- Gives a rotary lip seal a surface to run on, where cables pass through the middle of a robot's roll gear.
- It sits on a fixed duct of printed nylon, 49.9 mm across.
- Datum: the shoulder at the duct's foot, against which this part stops. It is the floor of a ring groove in the nylon, 55.1 mm across outside and 6 mm deep.
- Seal: for a 55 mm shaft, 8 mm wide, lying 38 to 46 mm from the datum. It turns with the gear and is pushed on from the free end.
- The gear's web begins 74 mm from the datum. Six screw heads stand 6 mm out from it towards the datum and leave a circle of 58 mm free between them. Neither web nor heads may touch.
- Motion: up to 72 rpm, back and forth over 380°.
- Grease outside, cables inside.
- 30 a year.

A lip seal running on printed nylon would leak through the rough surface and soon wear a groove. The duct therefore gets a steel sleeve. C45 is hard enough for a lip that slides at π × 55 × 72 / 60 = 207 mm/s. Turning alone would leave a fine spiral, which pumps grease under the lip, so the running face is then plunge-ground to Ra 0.2 to 0.8 µm.

The bore is 50 mm, which leaves 0.1 mm on the duct for adhesive. A print of this size can be 0.3 mm out, so duct and groove are sanded or scraped where needed, until the sleeve slides on. A press fit would load the thin nylon for good. With the seal's 55 mm outside, the wall is 2.5 mm.

The sleeve is 73 mm long and ends 1 mm before the gear's web. Its last 5 mm lie inside the ring of screw heads, with 1.7 mm or more to spare all round. The free end has a 20° cone outside, 5.5 mm long and 51 mm across at the tip, which opens the lip as the seal slides on. A 55 mm seal needs 15 to 30° from about 51 mm; a plain 1.2 mm chamfer at 45° would start at 52.6 mm, and could cut or fold the lip. The cone's edges are rounded, by 1 mm at the running face and 0.2 mm at the tip, and are polished after the grinding. The cone leaves a wall of 0.5 mm at the tip, so the chamfer inside this end is only 0.2 mm. A 0.5 mm chamfer inside the other end leads the sleeve over the duct.

The model, in OpenSCAD:

```openscad
// Lid tube.

$fn = 180;

LID_TUBE_X = [66, 139];
rear = LID_TUBE_X[0];
front = LID_TUBE_X[1];

bore = 50;
outside = 55;
lip = 51;           // diameter at the free end
lip_length = 5.5;
chamfer = 0.5;
lip_chamfer = 0.2;
shoulder_radius = 1;
lip_radius = 0.2;

lip_angle = atan((outside - lip) / 2 / lip_length);

// Arc that rounds a convex corner, between the outward normals at angles a and b.
function rounded(corner, r, a, b, steps = 12) =
    let (mid = (a + b) / 2,
         centre = corner - r / cos((b - a) / 2) * [cos(mid), sin(mid)])
    [for (i = [0 : steps])
        let (t = a + (b - a) * i / steps)
        centre + r * [cos(t), sin(t)]];

// A sleeve on the fixed cable duct, on which the gear's seal runs. The brief's
// datum, the shoulder at the duct's foot, is z = 66; the free end is z = 139,
// where a cone of 20 degrees opens the seal's lip.
module lid_tube() {
    rotate_extrude()
        polygon(concat(
            [[bore / 2, rear + chamfer],
             [bore / 2 + chamfer, rear],
             [outside / 2 - chamfer, rear],
             [outside / 2, rear + chamfer]],
            rounded([outside / 2, front - lip_length], shoulder_radius, 0, lip_angle),
            rounded([lip / 2, front], lip_radius, lip_angle, 90),
            [[bore / 2 + lip_chamfer, front],
             [bore / 2, front - lip_chamfer]]
        ));
}

lid_tube();
```
